This plate closes one end of a panel-washing robot's deck and carries one end of its height-adjustable brush head, about 11 kg in all, whose axis lies 232 mm ahead of the deck's centre line. Heights are from the glass. The deck section to close is 300 mm wide, with its flat at 156, edge ribs to 166 that start 111 mm from centre, 20 mm shoulders, and skirts down to 86. Two M8 screws hold the plate to the frame, 124 mm either side of centre at 127.5. The head's arm moves 10 mm up and down, about 1 mm off the outer face, and passes over the front M8 screw. Two M6 clamp screws, 141 mm ahead of centre at 39 and 91 in mid-setting, lock it: a shim fills the gap there, and a tapped strip inside the plate is their nut. A lifting lug needs two M4 screws, 102 and 122 mm ahead, at 151. It works wet, and 400 a year are wanted.

Half the head is 54 N, so strength is easily had; the screws set the thickness. The arm sweeps over the front M8 screw with only 1 mm to spare, so both M8 heads are sunk flush. Their countersinks go 4.5 mm deep, which 6 mm plate takes with 1.5 mm left. The same 6 mm gives the lug's M4 screws one and a half diameters of thread.

The outline is a flat laser cut in 5052-H32 that follows the deck's ribs and shoulders, so the end is flush. At the front a leg runs down to 20 mm above the glass to reach the lower clamp screw. It tapers from 48 mm wide at the skirt's edge to 17 mm at its foot.

Two upright slots, 26 x 6.4 mm, give the M6 screws their 10 mm each way. The plate is powder-coated, but the leg is masked, up past the upper clamp screw: paint under a clamp creeps and the setting would slacken.

The model, in FreeCAD:

```python
"""Far end plate, drawn lying flat: the front is at -x, y is the height over the glass, and the outer face lies on z = 0."""

import math

import FreeCAD as App
import Part
from FreeCAD import Vector

WIDTH = 300
DECK_Z, SKIRT_Z = 156, 86  # heights over the glass
SHEET, BEND_R = 2, 2
RIB_H, RIB_FOOT, RIB_TOP, SHOULDER_R = 10, 111, 118, 20
END_T = 6
END_LEG_Z = 20
UNDER_Z = DECK_Z - SHEET
DECK_PATH = [(-WIDTH / 2, SKIRT_Z), (-WIDTH / 2, DECK_Z + RIB_H), (-RIB_TOP, DECK_Z + RIB_H), (-RIB_FOOT, DECK_Z)]
DECK_PATH += [(-x, z) for x, z in reversed(DECK_PATH)]
DECK_RADII = [SHOULDER_R - SHEET, *[BEND_R] * 4, SHOULDER_R - SHEET]
CLEAR = {3: 3.4, 4: 4.5, 5: 5.5, 6: 6.6, 8: 9, 10: 11}  # ISO 273 medium
SINK = 2.24  # ISO 10642 head, in diameters
TUBE_WALL = 3
TUBE_X = 124
BAR_T = 12
TUBE_TOP = UNDER_Z - BAR_T
PLUG = 23
PLUG_Z = TUBE_TOP - TUBE_WALL - PLUG / 2
BRUSH_D, BRUSH_X, BELT_SPAN = 130, -232, 130
BRUSH_Z, MOTOR_X = BRUSH_D / 2, BRUSH_X + BELT_SPAN
HEIGHT_X = -112
HEIGHT_LUG = (30, 10, 10)
HEIGHT_LUG_SPAN = 20
CLAMP_X = -141
CLAMP_Z = 26
LIFT = 10
LIFT_SLOT = 6.4
NOTCH_W = 62
SIDES = (-1, 1)


def turns_right(path):
    return [(Vector(*b) - Vector(*a)).cross(Vector(*c) - Vector(*b)).z < 0 for a, b, c in zip(path, path[1:], path[2:])]


def rounded_face(points, radii):
    """A polygon on z = 0 with a radius at each corner."""
    points = [Vector(*p) for p in points]
    arcs = []
    for i, (p, r) in enumerate(zip(points, radii)):
        u = (points[i - 1] - p).normalize()
        v = (points[(i + 1) % len(points)] - p).normalize()
        half = u.getAngle(v) / 2
        reach = r / math.tan(half)
        middle = p + (u + v).normalize() * (r / math.sin(half) - r)
        arcs.append((p + u * reach, middle, p + v * reach))
    edges = []
    for i, arc in enumerate(arcs):
        edges.append(Part.LineSegment(arcs[i - 1][2], arc[0]).toShape())
        edges.append(Part.Arc(*arc).toShape())
    return Part.Face(Part.Wire(edges))


def upright_slot(x, y, length, width):
    """A slot along y, centred on (x, y), with its overall length."""
    r = width / 2
    h = length / 2 - r
    return Part.Face(Part.Wire([
        Part.LineSegment(Vector(x + r, y - h), Vector(x + r, y + h)).toShape(),
        Part.Arc(Vector(x + r, y + h), Vector(x, y + h + r), Vector(x - r, y + h)).toShape(),
        Part.LineSegment(Vector(x - r, y + h), Vector(x - r, y - h)).toShape(),
        Part.Arc(Vector(x - r, y - h), Vector(x, y - h - r), Vector(x + r, y - h)).toShape(),
    ]))


HEIGHT_LUG_SCREWS = [(HEIGHT_X + s * HEIGHT_LUG_SPAN / 2, DECK_Z - HEIGHT_LUG[2] / 2) for s in SIDES]

leg = [(MOTOR_X, SKIRT_Z), (MOTOR_X - NOTCH_W / 2, END_LEG_Z), (-WIDTH / 2, END_LEG_Z)]
radii = [r + SHEET * right for right, r in zip(turns_right(DECK_PATH), DECK_RADII)]
radii += [3] * 4
plate = rounded_face(DECK_PATH[1:] + leg, radii).extrude(Vector(0, 0, END_T))

for s in SIDES:
    slot = upright_slot(CLAMP_X, BRUSH_Z + s * CLAMP_Z, 2 * LIFT + 6, LIFT_SLOT)
    plate = plate.cut(slot.extrude(Vector(0, 0, END_T)))
for x, y in HEIGHT_LUG_SCREWS:
    plate = plate.cut(Part.makeCylinder(4 / 2, END_T, Vector(x, y, 0)))

# countersunk from the outer face
sink_r = SINK * 4
for s in SIDES:
    at = Vector(s * TUBE_X, PLUG_Z, 0)
    plate = plate.cut(Part.makeCylinder(CLEAR[8] / 2, END_T, at))
    plate = plate.cut(Part.makeCone(sink_r, 0, sink_r, at))

result = plate
Part.show(result)
```
